Cables climb through a hollow riser at one end of a machining table's base. A small hatch in the end face lets a fitter reach them, and needs a lid.

Seen from outside, measured from the centre of the screw pattern:

- four M6 threads, 40 mm to each side and 37 mm up and down;
- a hatch 52 wide × 50 mm high, its centre 1 mm to the left and 1 mm below;
- a flat machined face all round, which ends at a pocket 52 mm below, and at the base's edges 65 mm above and 70 mm to the right.

The lid lies on this face in sealant. It meets coolant and chips but carries no load. Sixty are needed a year.

With a flat face to lie on and no load, the lid can be a plain sheet: DC01, 3 mm thick, cut by laser, tumbled and painted.

The screws set its size. Their 6.6 mm holes need some metal round them, so the edges lie 9 mm beyond their centres, which makes the lid 98 × 92 mm. It then overlaps the hatch by 20 mm or more on every side, room for a continuous band of sealant inside the screws. Its lower edge stays 6 mm clear of the pocket, so the whole rim is supported.

The corners are rounded to 8 mm, so that they catch neither hands nor rags. There is no bend and no thread, and one cutting operation gives the whole shape.

CAD program (build123d, mm):

```python
"""Hatch cover, seen from outside: x runs to the right and y up from the middle of the end face's lower edge.

The centre of the screw pattern is at (195, 110); z = 0 lies on the base.
"""

from functools import cache
from typing import NamedTuple
from build123d import *

OUT = {"+X": (1, 0, 0), "-X": (-1, 0, 0), "+Y": (0, 1, 0), "-Y": (0, -1, 0), "+Z": (0, 0, 1), "-Z": (0, 0, -1)}
CLEAR = {2.5: 2.9, 3: 3.4, 4: 4.5, 5: 5.5, 6: 6.6, 8: 9, 10: 11, 12: 13.5, 16: 17.5}
CUT = Mode.SUBTRACT
DOWN = (Align.CENTER, Align.CENTER, Align.MAX)
RELIEF = (14.5, 6)


def spot(side, level, u, v):
    """The point (u, v) of a face: (y, z) across X, (x, z) across Y, (x, y) across Z."""
    return {"X": (level, u, v), "Y": (u, level, v), "Z": (u, v, level)}[side[-1]]


def grid(us, vs):
    return [(u, v) for u in us for v in vs]


class Holes(NamedTuple):
    """Like holes in one face. All depths count from that face."""

    side: str
    level: float
    at: list
    d: float
    depth: float
    through: bool = False
    thread: float = 0  # length of thread; d is then its major diameter
    pitch: float = 0
    head: tuple = None  # counterbore: diameter, depth
    sink: float = 0  # diameter of a 90 degree countersink
    ream: bool = False
    relief: float = 0  # diameter

    def seats(self, lift=0):
        """Where the screws, pins or plugs of these holes stand."""
        return [Plane(spot(self.side, self.level, *p), z_dir=OUT[self.side]).location * Pos(0, 0, lift) for p in self.at]


def clearance(side, level, at, size, depth, **more):
    return Holes(side, level, at, CLEAR[size], depth, True, **more)


def cut_holes(*groups):
    for h in groups:
        with Locations(*h.seats()):
            if h.thread < h.depth:
                Cylinder((h.d - h.pitch) / 2, h.depth, align=DOWN, mode=CUT)
            if h.thread:
                Cylinder(h.d / 2, h.thread, align=DOWN, mode=CUT)
            if h.head:
                Cylinder(h.head[0] / 2, h.head[1], align=DOWN, mode=CUT)
            if h.relief:
                Cylinder(h.relief / 2, RELIEF[1], align=DOWN, mode=CUT)
                with Locations((0, 0, -RELIEF[1])):
                    Cone(0, h.relief / 2, 0.3 * h.relief, align=DOWN, mode=CUT)
            if h.sink:
                Cone(h.d / 2, h.sink / 2, (h.sink - h.d) / 2, align=DOWN, mode=CUT)


def outline(*corners):
    """A sketch through corners (u, v), or (u, v, radius) where they are rounded."""
    with BuildSketch() as sketch:
        Polygon(*[c[:2] for c in corners], align=None)
        for c in corners:
            if len(c) > 2 and c[2]:
                fillet(sketch.vertices().sort_by_distance(c[:2])[0], c[2])
    return sketch.sketch


def window(us, vs, radius=0):
    return outline((us[0], vs[0], radius), (us[1], vs[0], radius), (us[1], vs[1], radius), (us[0], vs[1], radius))


def laid(sketch, axis, level):
    return {"X": Plane.YZ.offset(level), "Y": Plane.XZ.offset(-level), "Z": Plane.XY.offset(level)}[axis] * sketch


def prism(sketch, axis, start, end, mode=Mode.ADD):
    extrude(laid(sketch, axis, start), end - start, dir=OUT["+" + axis], mode=mode)


def flat_piece(sketch, gauge, *holes):
    with BuildPart() as piece:
        prism(sketch, "Z", 0, gauge)
        cut_holes(*holes)
    return piece.part


SHEET = 3
HATCH_COVER = ((146, 244), (64, 156))
HATCH_BOLTS = grid((155, 235), (73, 147))


@cache
def make_hatch_cover():
    return flat_piece(window(*HATCH_COVER, 8), SHEET, clearance("+Z", SHEET, HATCH_BOLTS, 6, SHEET))


result = make_hatch_cover()
```
